Enamelled wire of 0.375 mm is wound into the slots of a steel motor core, and it must not touch the steel. Design what lies between them.

Measured from the motor's axis, each slot has a round bottom of 2.1 mm radius centred at 19 mm. Its flanks open at 22.5° to a width of 8.2 mm at 28.8 mm, where the tooth tips close it to a 2.2 mm mouth. The core is 80 mm long, with sharp stamped edges and a 1 mm insulating disc on each end. A channel-shaped wedge closes the slot after winding; its legs reach in from the tooth tips to 25.3 mm.

The motor runs on 220 V and is tested at 1,500 V to the frame. Everything is varnished afterwards. Copper space is precious. There are 16 slots a motor, so 48,000 pieces a year.

The slot needs a continuous skin with no seam at the bottom, so one piece of card is folded into a U that follows the round foot and both flanks. It is 0.3 mm thick, which takes little copper space.

The flanks run up to 28.7 mm, just under the tooth tips. The wedge's legs lie inside them for 3.4 mm, so a leak from wire to steel has to creep along that overlap instead of crossing a butt joint.

The length is 85 mm. Each end therefore stands 2.5 mm out of the core and 1.5 mm past the end disc, which keeps the wire off the sharp stamped edge where it turns.

The blank is a plain rectangle, cut with a steel-rule die: cheap tooling that keeps up with 48,000 a year. It is folded hot over a form, pushed in from the end, and fixed later by the varnish.

CAD program (build123d, mm):

```python
"""Slot liner."""

from math import cos, radians, sin, tan
from build123d import *

CORE_D = 60.8
SHEET = 0.5
SHEETS = 160
CORE_L = SHEETS * SHEET
SLOTS = 16
TOOTH_W = 3.2
SLOT_FOOT_R = 19
SLOT_TOP_R = 28.8
LINER_T = 0.3
LINER_OVERHANG = 2.5
LINER_L = CORE_L + 2 * LINER_OVERHANG
SLOT_HALF = 180 / SLOTS
SLOT_FOOT = SLOT_FOOT_R * sin(radians(SLOT_HALF)) - TOOTH_W / 2
LINER_R = SLOT_TOP_R - 0.1


def slot_corners(inset, top):
    """The upper half of a slot on +X, inset from its walls: the bottom, where the round foot ends, and where the flank ends."""
    r, lean = SLOT_FOOT - inset, radians(SLOT_HALF)
    x, y = SLOT_FOOT_R - r * sin(lean), r * cos(lean)
    return (SLOT_FOOT_R - r, 0), (x, y), (top, y + (top - x) * tan(lean))


def slot(inset, top):
    bottom, (x0, y0), (x1, y1) = slot_corners(inset, top)
    with BuildSketch() as outline:
        with BuildLine():
            ThreePointArc((x0, y0), bottom, (x0, -y0))
            Polyline((x0, -y0), (x1, -y1), (x1, y1), (x0, y0))
        make_face()
    return outline.sketch


with BuildPart() as liner:
    with BuildSketch():
        add(slot(0, SLOT_TOP_R))
        add(slot(LINER_T, CORE_D / 2), mode=Mode.SUBTRACT)
        split(bisect_by=Plane.YZ.offset(LINER_R), keep=Keep.BOTTOM)
    extrude(amount=LINER_L)

result = liner.part
```
